A lid for the right wheel well of a robot vacuum. It keeps dirt in the well and holds the wheel's swinging arm down. x is to the rear of the wheel axle, y from the robot's centre, z from the floor, in mm.

- Well rim at z 40: x -67.6 to 37.5, y 91.3 to 128.9. Screw bosses at (26, 87), (20, 133), (-36, 133).
- The arm pivots at x -51.5, z 40, in half bores in the well's side walls, 27.5 across inside and 8.3 outside. The hood closes both.
- The tyre, radius 33.5, fills y 94.5 to 111.5. Its axle rises to z 35.3. Round that axle the arm ends in a gear case of radius 20, at y 112.3 to 124.6.
- The arm's horn, 7 wide, stands up at y 121.5 and swings from 18° ahead of upright to 16° behind. The arm needs a stop at each end.
- A spring pulls forward with 14 N, always, at y 121.5 and z 69.3. Its rear hook ends at x 29.2.
- A microswitch at (-37.6, 111.5), holes 6.5 apart, senses the horn.
- Ceiling at z 76.5.

One ABS moulding does all of it, and every feature forms along z, without slides. The side walls carry the upper halves of both pivot bores, so three screws close the bearings.

The roof is at z 57.5. Over the tyre it rises as a mudguard, 1.7 mm clear of the tread with the wheel right up. The end of the horn's slot stops the arm's drop, and a rib under the roof stops its rise.

The spring hooks behind a post. ABS creeps under a lasting load, and the pull acts 11.8 mm above the roof: 14 × 11.8 = 165 N mm on a 3.95 × 3.4 mm root would be 19 MPa. A gusset in front of the post carries it up to z 64.9. Above that the lever is 4.4 mm and the stress about 8 MPa. A nose on the post's top keeps the hook from jumping off; a window in the roof lets a core pin form its underside.

The switch sits on the roof, on one peg and one screw.

The part in OpenSCAD (millimetres):

```openscad
// Right hood.

$fn = 96;
eps = 0.01;

WALL = 1.8;
DRAFT = 1.0;
DEEP_DRAFT = 0.6;
SCREW_CLEAR = 2.9;  // thread-forming 2.6
TINY_BOSS = 4.4;  // thread-forming 2.0, through a microswitch
TINY_PILOT = 1.6;
LEAD_IN = 0.3;
PERCH_PITCH = 6.5;
PERCH_PEG = 1.85;
FIRST = [0.5, 12, 42];
SECOND = [0.6, 12, 46];
THIRD = [0.7, 12, 48];
CASE_H = 10.7;

function centres(stage) = stage[0] * (stage[1] + stage[2]) / 2;
function polar(r, angle, at = [0, 0]) = at + r * [cos(angle), sin(angle)];

TYRE_R = 33.5;
ARM_Y = 112.3;
PIVOT_Z = 40;
ARM_SWING = 32;
ARM_RISE = 2;
ARM_L = centres(FIRST) + centres(SECOND) + centres(THIRD);
ARM_DIP = asin((PIVOT_Z - TYRE_R) / ARM_L);
PIVOT_X = -ARM_L * cos(ARM_DIP);
AXLE_TOP = PIVOT_Z - ARM_L * sin(ARM_DIP - ARM_RISE);
ARM_ENDS = [14, 20];
SLEEVE_R = 13.6;
TRUNNION_D = 8;
HORN_L = 30.5;
HORN_W = 7;
HORN_T = 3;
WELL = [-67.6, 37.5, 91.3, 128.9];
HOOD_Z = 57.5;
HOOD_SCREWS = [[26, 87], [20, 133], [-36, 133]];
SPRING_Y = ARM_Y + CASE_H - HORN_T / 2;
HORN_TIP = polar(HORN_L, 90 + ARM_SWING / 2, [PIVOT_X, PIVOT_Z]);
ANCHOR_X = 24;
DROP_SWITCH = [-37.6, 111.5];
DROP_SCREW = DROP_SWITCH - [0, PERCH_PITCH / 2];
DROP_PEG = DROP_SWITCH + [0, PERCH_PITCH / 2];
HOOK_WINDOW = [ANCHOR_X + 3.8, ANCHOR_X + 6.4, SPRING_Y - 1.8, SPRING_Y + 1.8];

reach = (HOOD_Z - PIVOT_Z) * tan(ARM_SWING / 2) + HORN_W / 2 / cos(ARM_SWING / 2);
hook = HORN_TIP[1] + 1.5;

// A block over [x0, x1, y0, y1], narrowing upward by its draft.
module block(box, z0, z1, draft = 0) {
    w = box[1] - box[0];
    l = box[3] - box[2];
    less = 2 * (z1 - z0) * tan(draft);
    translate([(box[0] + box[1]) / 2, (box[2] + box[3]) / 2, z0])
        linear_extrude(height = z1 - z0, scale = [(w - less) / w, (l - less) / l])
            square([w, l], center = true);
}

// A cylinder along y, centred on at = [x, z].
module across(d, at, y0, y1) {
    translate([at[0], y1, at[1]])
        rotate([90, 0, 0])
            cylinder(d = d, h = y1 - y0);
}

// A profile [radius, height] revolved about an upright axis.
module turn(profile, at) {
    translate(at)
        rotate_extrude()
            polygon(profile);
}

// The drafted inside of the well, with its rounded corners.
module well(inset, z0, z1) {
    less = (z1 - z0) * tan(DEEP_DRAFT);
    hull()
        for (c = [[0, 2, 2.4], [1, 2, 5], [1, 3, 5], [0, 3, 5]]) {
            r = c[2] - inset;
            x = WELL[c[0]] + (c[0] == 0 ? c[2] : -c[2]);
            y = WELL[c[1]] + (c[1] == 2 ? c[2] : -c[2]);
            translate([x, y, z0])
                cylinder(r1 = r, r2 = r - less, h = z1 - z0);
        }
}

// The two bearings of a wheel arm, half in the chassis and half in the hood.
module arm_seats() {
    for (seat = [[2 * SLEEVE_R, WELL[2]], [TRUNNION_D, WELL[3]]])
        across(seat[0] + 0.3, [PIVOT_X, PIVOT_Z], seat[1] - 5, seat[1] + 5);
}

module hood_form(inset, under = 0) {
    intersection() {
        well(inset, PIVOT_Z - under, 80);
        union() {
            // Roof
            block([-80, 60, 80, 140], 30, HOOD_Z - inset);
            // Mudguard
            intersection() {
                across(2 * (TYRE_R + 3.5 - inset), [0, AXLE_TOP], 80, 140, $fn = 240);
                block([-60, 60, 80, ARM_Y + 2.6 - inset], PIVOT_Z, 80, DRAFT);
            }
        }
    }
}

module screw_lugs() {
    for (p = HOOD_SCREWS)
        hull()
            for (dy = [0, 6 * sign(110 - p[1])])
                translate([p[0], p[1] + dy, PIVOT_Z])
                    cylinder(d = 7, h = 2);
}

module shell() {
    difference() {
        union() {
            hood_form(0);
            screw_lugs();
        }
        hood_form(WALL, eps);
        arm_seats();
        for (p = HOOD_SCREWS)
            translate([p[0], p[1], 30])
                cylinder(d = SCREW_CLEAR, h = 20);
        // The horn's slot ends the drop, and a rib ends the rise
        block([HORN_TIP[0] - HORN_W / 2 - 0.6, PIVOT_X + reach, SPRING_Y - 2.2, SPRING_Y + 2.2],
              HOOD_Z - WALL - 0.5, 60);
    }
    block([-0.9, 0.9, ARM_Y + 5, ARM_Y + CASE_H + 1], AXLE_TOP + ARM_ENDS[1], HOOD_Z - 1);
}

// Spring hook with its gusset
module spring_hook() {
    translate([0, SPRING_Y + 1, 0])
        rotate([90, 0, 0])
            linear_extrude(height = 2)
                polygon([
                    [ANCHOR_X - 14, HOOD_Z - 0.5],
                    [ANCHOR_X + 1, HOOD_Z - 0.5],
                    [ANCHOR_X + 1, HORN_TIP[1] - 3.8]
                ]);
    block([ANCHOR_X - 0.15, ANCHOR_X + 4, SPRING_Y - 1.7, SPRING_Y + 1.7], HOOD_Z - 1, hook + 2, DEEP_DRAFT);
    block([ANCHOR_X + 3, ANCHOR_X + 6, SPRING_Y - 1.4, SPRING_Y + 1.4], hook - eps, hook + 2);
}

module switch_peg() {
    r = PERCH_PEG / 2;
    top = HOOD_Z + 4;
    turn([[0, HOOD_Z - 1], [r, HOOD_Z - 1], [r, top - LEAD_IN], [r - LEAD_IN, top], [0, top]], DROP_PEG);
}

module switch_boss() {
    r = TINY_BOSS / 2;
    translate([DROP_SCREW[0], DROP_SCREW[1], HOOD_Z - 6])
        cylinder(r1 = r, r2 = r + 5 * tan(DEEP_DRAFT), h = 5);
}

// A hole with a lead-in at the mouth.
module switch_bore() {
    r = TINY_PILOT / 2;
    end = HOOD_Z - 6 - eps;
    turn([
        [0, end], [r, end], [r, HOOD_Z - LEAD_IN],
        [r + LEAD_IN, HOOD_Z], [r + LEAD_IN, HOOD_Z + eps], [0, HOOD_Z + eps]
    ], DROP_SCREW);
}

difference() {
    union() {
        shell();
        spring_hook();
        switch_peg();
        switch_boss();
    }
    block(HOOK_WINDOW, HOOD_Z - WALL - 0.5, hook);
    switch_bore();
}
```
